Inside a robot's hollow column, a bundle of cables 15 mm thick runs up the turn axis and must be gripped below the head by a bought P-clip. The datum is the turn axis at the underside of the head's floor, where two M3 threads lie at x −28 and −36, y −21. The clip is centred on the axis 146 mm lower; its foot lies flat at y −8.75 and takes an M4 screw at x −14. A motor fills x −21 to 19 and y −41 to −1 down to 81 mm below the datum, and the column's bore is 97.2 mm. The bundle weighs about 2 N and twists the clip by some 0.1 N m as the robot turns 170° each way. Make 300 a year.

The support has to drop past a motor, in the narrow space between its side and the column's wall, and then reach back to the axis. An L-shaped strip with one bent lip does this, laser-cut from 3 mm 304 sheet.

The upright part is 16 mm wide, from x −24 to −40. That keeps it 3 mm off the motor. Below the motor a tongue 14 mm wide turns in toward the clip's screw.

At the top, a 17 mm lip folds under the head's floor and takes the two M3 screws, 8 mm apart. Its outer corner reaches 47.6 mm from the axis, so it clears the bore by 1 mm. The inner bend radius is 4 mm, and the screw heads sit on the flat beyond it.

The corners of the upright part and the tongue are rounded to 3 mm, since cables run beside them. The loads are slight, so the room decides the shape.

The part in CadQuery (millimetres):

```python
"""Hanger. Reaches down from the head, past a motor, to the bundle's clip. Here x runs against the robot's, y is the height above the clip's screw, and z = 0 is the sheet's face away from the clip, at the robot's y = -11.75."""

from math import sqrt
import cadquery as cq

CLEARANCE = {3: 3.4, 4: 4.5, 5: 5.5, 6: 6.6, 8: 9}
CELL_D = 14.5
CLIP_T = 1.5
CLIP_REACH = 14
BUNDLE_CLIP_Z = (95, 400)
TONGUE_W = 14
HANGER_T, HANGER_R, HANGER_X, HANGER_LIP, HANGER_SCREWS = 3, 4, (24, 40), 17, [(-28, -21), (-36, -21)]
HEAD_Z = 544
HEAD_SOCKET = 2

CLIP_R = CELL_D / 2 + CLIP_T  # from a clip's axis to the face that it is screwed to


def bent_lip(x, top, t, r, length):
    """On a sheet that lies on z = 0: a lip between the two x, bent toward -z, whose outer face lies at y = top."""
    centre = (top - t - r, -r)
    inner, outer = ((centre[0] + radius * sqrt(0.5), centre[1] + radius * sqrt(0.5)) for radius in (r, r + t))
    return (
        cq.Workplane("YZ")
        .workplane(offset=x[0])
        .moveTo(centre[0], 0)
        .lineTo(centre[0], t)
        .threePointArc(outer, (top, -r))
        .lineTo(top, t - length)
        .lineTo(top - t, t - length)
        .lineTo(top - t, -r)
        .threePointArc(inner, (centre[0], 0))
        .close()
        .extrude(x[1] - x[0])
    )


HANGER_TOP = HEAD_Z + HEAD_SOCKET - BUNDLE_CLIP_Z[1]
HANGER_BEND_Z = HANGER_TOP - HANGER_T - HANGER_R


def hanger_sheet(top):
    (near, far), tip, half = HANGER_X, CLIP_REACH - TONGUE_W / 2, TONGUE_W / 2
    return (
        cq.Workplane("XY")
        .polyline([(tip, -half), (far, -half), (far, top), (near, top), (near, half), (tip, half)])
        .close()
        .extrude(HANGER_T)
        .edges("|Z and (not >Y)")
        .fillet(3)
        .faces(">Z")
        .workplane(origin=(CLIP_REACH, 0, 0))
        .hole(CLEARANCE[4])
    )


screw_holes = (
    cq.Workplane("XZ", origin=(0, HANGER_TOP, 0))
    .pushPoints([(-x, y + CLIP_R + HANGER_T) for x, y in HANGER_SCREWS])
    .circle(CLEARANCE[3] / 2)
    .extrude(HANGER_T)
)

result = (
    hanger_sheet(HANGER_BEND_Z)
    .union(bent_lip(HANGER_X, HANGER_TOP, HANGER_T, HANGER_R, HANGER_LIP))
    .cut(screw_holes)
)
```
